A heating element in an aluminium housing is fixed at its foot, and this part steadies its upper end under the top plate of a guard.

Interfaces, from the wall, the centre line and the top plate's underside:
- Two 3.2 mm rivets into the top plate, at x = ±12, 30 from the wall.
- The element's back face is 21 from the wall, and its top edge is 27 below the plate.
- Two shoulder screws in that face, at x = ±12, 32 below the plate. Their shoulders are 5.5 in diameter and 1.2 long.

In service:
- The element reaches 250 °C, and the screws rise by up to 0.7 mm. They must never be held.
- Allow another 1 mm up or down for assembly error.
- The element weighs about 0.5 kg. Its foot carries the weight; this part only holds it in line.

Growth decides the shape. If the screws clamped this part, the element would push up against the top plate each time it heated. So they slide in two upright slots, 5.9 x 10 mm. The 5.5 mm shoulders have 2.25 mm of travel each way, more than growth and assembly error together, and only 0.4 mm of play sideways.

The sheet is 1 mm thick, so a 1.2 mm shoulder bottoms on the element and leaves 0.2 mm free under the head.

With so little load, a plain angle in galvanised steel is enough, cut by laser and folded once. The long leg runs 41 mm down behind the element, past the slots. The short leg reaches 16 mm forward over the element to take the rivets. It is 38 wide, which leaves 4 mm or more beside every hole.

CAD program (build123d, mm):

```python
"""Hanger. The element's shoulder screws slide in its slots as the hot aluminium grows by 0.7 mm.

The solid's y = 0 is the element's back face, 21 from the wall, with -y forward; its z = 0 is the top plate's underside.
"""

from build123d import *

T, BEND_R = 1, 1  # galvanised sheet, inside radius of its bends
LENGTH = 257
BOTTOM = 24
TOP = BOTTOM + LENGTH
RIVET_HOLE = 3.4
TOP_RIVET_Y = -30
CASE_D = 30
CASE_L = 133
CASE_Y, CASE_Z = -36, 120
CASE_BACK = CASE_Y + CASE_D / 2
FIX_X = 12
FIX_IN = 5
SLIDE_THREADS = [(s * FIX_X, CASE_L - FIX_IN) for s in (-1, 1)]
BRACKET_W = 38
HANGER_L = 41
HANGER_REACH = 16
HANGER_SLOT = (10, 5.9)
HANGER_SLOTS = [(x, CASE_Z + z - TOP + T) for x, z in SLIDE_THREADS]


def folded(*corners, thickness=T):
    """Section of folded sheet, from the corners of its middle line; the inside radius grows with the thickness."""
    with BuildSketch() as section:
        with BuildLine():
            FilletPolyline(*corners, radius=(BEND_R / T + 0.5) * thickness)
        trace(line_width=thickness)
    return section.sketch


with BuildPart() as hanger:
    with BuildSketch(Plane.YZ):
        add(folded((T - HANGER_REACH, -T / 2), (T / 2, -T / 2), (T / 2, -HANGER_L)))
    extrude(amount=BRACKET_W / 2, both=True)
    with Locations([(s * FIX_X, TOP_RIVET_Y - CASE_BACK) for s in (-1, 1)]):
        Hole(RIVET_HOLE / 2)
    with BuildSketch(Plane.XZ):
        with Locations(HANGER_SLOTS):
            SlotOverall(*HANGER_SLOT, rotation=90)
    extrude(amount=-T, mode=Mode.SUBTRACT)

result = hanger.part
```
